At the rear end of a robot joint's motor shaft, a small piece must hold a sensor magnet and a plastic gear. A magnetic angle chip on the board behind reads the magnet.

Put z = 0 at the magnet's outer face, running toward the motor. The magnet is a disc, 4 x 2 mm, magnetised across. The gear has a 5.5 mm bore and is 1.8 mm wide, starting at z 0. The steel shaft's tail is 3.02 mm across, from z 2.5 to a shoulder at z 5.2.

The shaft turns at 3,500 rpm and the gear's load is negligible. During assembly a bracket with a 6.8 mm hole passes over this piece, and the gear goes on after that. We need 1,000 a year.

Steel around the magnet would draw its field away from the chip, so the hub is brass, which also turns quickly from bar.

The largest diameter is 6 mm, which passes the bracket's 6.8 mm hole with 0.4 mm all round. The first 1.8 mm is a knurl 5.58 mm across. The gear is pressed onto it last, 0.08 mm tight, and stops against the 6 mm body.

The magnet is bonded in a pocket 4.06 mm across and 2 mm deep, flush with the end. That leaves 0.76 mm of brass between magnet and knurl. Behind it a reamed 3 mm bore presses 0.02 mm tight onto the shaft's tail and runs up to the shoulder, which sets the magnet's distance from the chip.

Gear seat, magnet pocket and bore are cut in one chucking, so magnet and gear both turn about the shaft's axis.

The part in build123d (millimetres):

```python
"""Pinion hub: z = 0 at the magnet's outer face. TAIL_SHOULDER_AT and ENCODER_AT are measured from the joint's rear face; z = 0 lies at ENCODER_AT."""

from build123d import *

EDGE = 0.2
TAIL_D = 3
TAIL_SHOULDER_AT = 17
ENCODER_AT, ENCODER_FACE = 11.8, 1.8
ENCODER_MAGNET_D, ENCODER_MAGNET_T = 4, 2
MAGNET_SEAT_D = ENCODER_MAGNET_D + 0.06  # bonded
ENCODER_BORE = 5.5
KNURL_PRESS = 0.08
ENCODER_HUB_D = 6


def contours(outside, bore):
    """Outside and bore of a turned piece as (diameter, z), with the chamfers cut in."""
    loop = outside + bore[::-1]
    cut = []
    for i, (d, z, *chamfer) in enumerate(loop):
        corner = Vector(d / 2, z)
        ways = [(Vector(n[0] / 2, n[1]) - corner).normalized() for n in (loop[i - 1], loop[(i + 1) % len(loop)])]
        ends = [corner + way * chamfer[0] for way in ways] if chamfer else [corner]
        cut.append([(round(2 * end.X, 4), round(end.Y, 4)) for end in ends])
    return sum(cut[: len(outside)], []), sum(cut[len(outside):], [])[::-1]


def half_section(outside, bore):
    """The sketch that is revolved about Z to give a turned piece."""
    outside, bore = contours(outside, bore)
    with BuildSketch(Plane.XZ, mode=Mode.PRIVATE) as section:
        Polygon(*[(d / 2, z) for d, z in outside + bore[::-1]], align=None)
    return section.sketch


KNURL_D = ENCODER_BORE + KNURL_PRESS
KNURLED_HEAD = [(KNURL_D, 0, EDGE), (KNURL_D, ENCODER_FACE), (ENCODER_HUB_D, ENCODER_FACE)]  # the plastic gear's seat, and the shoulder that stops it
MAGNET_SEAT = [(MAGNET_SEAT_D, 0, EDGE), (MAGNET_SEAT_D, ENCODER_MAGNET_T)]
PINION_HUB_L = TAIL_SHOULDER_AT - ENCODER_AT
PINION_HUB = (
    [*KNURLED_HEAD, (ENCODER_HUB_D, PINION_HUB_L, EDGE)],
    [*MAGNET_SEAT, (TAIL_D, ENCODER_MAGNET_T), (TAIL_D, PINION_HUB_L, EDGE)])

with BuildPart() as hub:
    revolve(half_section(*PINION_HUB), Axis.Z)

result = hub.part
```
